- Holds down one end of a thin steel dust strip on a linear axis.
- The strip is 72 mm wide and 0.15 mm thick. It lies on an end block whose top is 120 mm wide and 20 mm long.
- Measured from the block's inner edge and the centreline, M3 threads, 5.6 mm deep, sit at 6 mm, at 0 and ±25 mm across. The strip has a 6 mm hole over each.
- In overtravel, part of the carriage passes above, 3.45 mm over the strip's upper face. No metal may touch it.
- The load is the strip's light drag as the carriage passes.
- Metal dust; the part is visible.
- 800 are needed a year.

Only 3.45 mm is free above the strip, so the part is a flat plate 3 mm thick, which leaves 0.45 mm. Screw heads cannot stand on top: the three holes are countersunk to 6.8 mm for flush M3 heads. The countersinks are 1.7 mm deep, so 1.3 mm of plate remains beneath them.

The outline is a plain 20 × 120 mm rectangle that covers the block's whole top. It presses on the strip's full width, with the screws spread over 50 mm of it.

Laser-cutting from 6061-T6 sheet suits a flat outline. Countersinking is the only further cut, and black anodising protects the visible face.

CAD program (CadQuery, mm):

```python
"""Strip clamp."""

import cadquery as cq

CLEARANCE = {3: 3.4, 4: 4.5, 5: 5.5, 6: 6.6}
COUNTERSINK_M3 = 6.8
WIDTH = 120
CLAMP_T = 3
CLAMP_HOLE_X = 6
CLAMP_HOLES_Y = (-25, 0, 25)
BLOCK_T = 20

result = (
    cq.Workplane("XY")
    .box(BLOCK_T, WIDTH, CLAMP_T, centered=(False, True, False))
    .faces(">Z")
    .workplane(origin=(0, 0, CLAMP_T))
    .pushPoints([(CLAMP_HOLE_X, y) for y in CLAMP_HOLES_Y])
    .cskHole(CLEARANCE[3], COUNTERSINK_M3, 90)
)
```
